The lid of a robot-loaded centrifuge has a strong inner plate, the liner, that takes all crash loads. It needs an outer cover for top, sides and front. Sizes are from the middle plane (x), the cabinet's middle (y, front negative) and the liner's underside (z).

- Liner: x ±271, y −293.5 to 279.5, with an upright lip at the front. M3 threads in its underside at x ±263, y ±80 and ±240.
- Handle screws, M6, pass through the front into the lip at x ±252, z 14.
- A sliding hatch, 212 × 216 mm, lies shut with its middle at y 132 and its top at z 45. It slides forward under the cover. The robot needs 168 mm square there; the hatch's edges must stay hidden.
- A sight window with a 28 mm spigot goes in at x 0, y −18.
- A separate plate closes the rear at y 281; strips may close the underside.
- Top no higher than z 52. Wiped with disinfectant. 200 a year.

The cover carries only itself and leaning hands. It is of 2 mm DC01 sheet, laser cut, folded, welded at two corners and powder coated. Sheet of 1.5 mm would be strong enough, but not stiff enough over the hatch, as the gap below shows.

Top, sides and front come from one blank, which leaves no seam along the top's front and side edges for liquid to enter. The two front corners leave the brake open, each with a notch 3 mm square in the top and a slit below it, so they are welded shut and ground to a 3 mm round before coating. Only a relief 4 mm high stays open at each corner's foot, beside the underside's own seams. The sides fold in again under the liner by 20 mm, and eight M3 screws hold them there. The front has no such return, since returns on adjoining walls would get in each other's way on the brake; a separate strip can close that edge. The rear is open, so the shell slides over the liner from the front.

The top's outside lies at z 51.5, and its underside clears the sliding hatch by 4.5 mm. Leaning hands need both that gap and the 2 mm sheet: 100 N at the middle of a top 545 mm wide would bend 1.5 mm sheet by about 2.5 to 5 mm, depending on how firmly the folded edges hold it, and by more beside the opening. Over a gap of 2 mm, such a top would rest on the hatch and could jam it. The same hand bends the 2 mm sheet by 1 to 2 mm at the middle, and by roughly twice that beside the opening, which stays within the gap. The designer of the separate rear plate is asked to make it 2.5 mm taller, up to z 49, so that it still closes the rear and bears the top's edge. The robot's opening is 200 × 204 mm with 30 mm corners: wider than the 168 mm needed, yet 6 mm inside the hatch's edges all round. The front wall lies against the liner's lip, so the handle's screws clamp metal on metal.

The model, in FreeCAD:

```python
"""Lid shell. Here z counts from the floor under the centrifuge; the liner's underside lies at z = 605.5."""

from math import sqrt
import FreeCAD as App
import Part
from FreeCAD import Vector

HALF_D = 295.5  # to the front's outside
SKIN_R = 1
CLEARANCE = {3: 3.4, 4: 4.5, 5: 5.5, 6: 6.6, 8: 9, 10: 11}
LID_X, LID_REAR, LID_Z, LID_TOP = 274.5, 281, 603.5, 657  # the top clears the hatch by 4.5
LID_T = 2  # a leaning hand bends it by less than half as much as 1.5
LID_RETURN = 20
LINER_Z = LID_Z + LID_T
LID_SCREW_X, LID_SCREW_Y = 263, (-240, -80, 80, 240)
WINDOW_Y = -18
BEZEL_SPIGOT = 28
HANDLE_X = 252
HANDLE_Z = 619.5
HATCH_Y, HATCH_RECESS, HATCH_RECESS_R = 132, (200, 204), 30
X, Y, Z = Vector(1, 0, 0), Vector(0, 1, 0), Vector(0, 0, 1)


def rounded_box(low, high, r, axis):
    """A box between two opposite corners, its four edges along the axis rounded."""
    size = high - low
    box = Part.makeBox(size.x, size.y, size.z, low)
    return box.makeFillet(r, [e for e in box.Edges if abs(e.tangentAt(e.FirstParameter).dot(axis)) > 0.99])


def front_section(x, bottom):
    """Section of the front at x, from the end of its top bend down to the height bottom."""
    y, z = bend - HALF_D, LID_TOP - bend  # the bend's centre

    def arc(r):
        k = r * sqrt(0.5)
        return Part.Arc(Vector(x, y, z + r), Vector(x, y - k, z + k), Vector(x, y - r, z)).toShape()

    def line(y0, z0, y1, z1):
        return Part.LineSegment(Vector(x, y0, z0), Vector(x, y1, z1)).toShape()

    return Part.Face(Part.Wire([
        arc(bend),
        line(y - bend, z, y - bend, bottom),
        line(y - bend, bottom, y - SKIN_R, bottom),
        line(y - SKIN_R, bottom, y - SKIN_R, z),
        arc(SKIN_R),
        line(y, z + SKIN_R, y, z + bend),
    ]))


bend, inner = SKIN_R + LID_T, LID_X - LID_RETURN
front = bend - HALF_D

# the top, the sides and their returns
shell = rounded_box(Vector(-LID_X, front, LID_Z), Vector(LID_X, LID_REAR, LID_TOP), bend, Y)
shell = shell.cut(rounded_box(Vector(LID_T - LID_X, front, LINER_Z), Vector(LID_X - LID_T, LID_REAR, LID_TOP - LID_T), SKIN_R, Y))
shell = shell.cut(Part.makeBox(2 * inner, LID_REAR - front, LID_T, Vector(-inner, front, LID_Z)))

parts = [front_section(bend - LID_X, LID_Z).extrude(X * (2 * (LID_X - bend)))]
for s in (-1, 1):  # the front corners, welded shut and ground round
    corner = front_section(s * (LID_X - bend), LID_Z + bend + 1)
    parts.append(corner.revolve(Vector(s * (LID_X - bend), front, 0), Vector(0, 0, s), 90))
shell = shell.multiFuse(parts).removeSplitter()

w, d = HATCH_RECESS
cuts = [
    rounded_box(Vector(-w / 2, HATCH_Y - d / 2, LID_TOP - LID_T), Vector(w / 2, HATCH_Y + d / 2, LID_TOP), HATCH_RECESS_R, Z),
    Part.makeCylinder((BEZEL_SPIGOT + 0.2) / 2, LID_T, Vector(0, WINDOW_Y, LID_TOP - LID_T)),
]
for s in (-1, 1):
    cuts.append(Part.makeCylinder(CLEARANCE[6] / 2, HALF_D, Vector(s * HANDLE_X, -HALF_D, HANDLE_Z), Y))
    for y in LID_SCREW_Y:
        cuts.append(Part.makeCylinder(CLEARANCE[3] / 2, LID_T, Vector(s * LID_SCREW_X, y, LID_Z)))

result = shell.cut(cuts)
Part.show(result)
```
